- Job: keep a tapered roller bearing and a gear wheel apart on a pinion shaft, and set the preload of the shaft's two bearings. The shaft belongs to the tilt drive of a milling head.
- Datum: the inner ring's face, flat from 52 to 64 mm diameter. The rollers and cage lie outside that.
- The wheel's flat face is 230 mm away, at the bottom of a recess 88 mm across.
- Between them the shaft is 49 mm thick, and the housing's bore is 90 mm.
- Preload is 0.02 to 0.05 mm, set at assembly. A longer part gives more.
- Load: 14 kN at the pinion puts about 17 kN on this bearing. Its tapered rollers turn a third of that into thrust, about 6 kN.
- It turns with the shaft, at 50 rpm at most, in gear oil.
- Two per machine, six machines a year.

Only the length and the ends matter here, so the part is a piece of C45 tube, sawn a little long and ground to suit its own shaft. Both ends are ground, parallel within 0.01 mm, so that they press evenly on the bearing's ring. The nominal length is 230 mm. Grinding can only shorten it, which eases the preload, so the fitter works down to the 0.02 to 0.05 mm asked for.

The tube is 60.3 mm outside with a 5 mm wall. Its outside stays within the bearing ring's 64 mm face, clear of rollers and cage, and enters the wheel's 88 mm recess. The 50.3 mm bore leaves 0.65 mm round the shaft. At 50 rpm this looseness does no harm, so the outside is left as rolled, and so is the bore if it slides over the shaft. A rolled tube's wall may be 12.5% too thick, or 0.63 mm, which takes nearly all of the gap. So each tube is tried on the shaft first, and bored to 50.3 mm if it binds.

The section is π/4 × (60.3² − 50.3²) = 869 mm². The thrust of 6 kN puts 7 MPa on it, which shortens the sleeve by 7 × 230 / 210,000 = 0.008 mm. That is two fifths of the least preload, 0.02 mm, and it springs back when the load goes.

CAD program (OpenSCAD, mm):

```openscad
// Pinion sleeve. On a pinion shaft, between its inner bearing and its wheel.

$fn = 96;

SPLIT_HUB_Z = [42, 82];
PINION_SLEEVE = [60.3, 5];  // outside diameter, wall
LARGE_ROLLER = [50, 90, 32, 24.5];  // bore, outside, width, the cup's width
pinion_bearing_z = -220;

eps = 0.01;

module make_ring(hole, outside, high) {
    difference() {
        cylinder(d = outside, h = high);
        translate([0, 0, -eps])
            cylinder(d = hole, h = high + 2 * eps);
    }
}

d = PINION_SLEEVE[0];
wall = PINION_SLEEVE[1];

make_ring(d - 2 * wall, d, SPLIT_HUB_Z[0] - pinion_bearing_z - LARGE_ROLLER[2]);
```
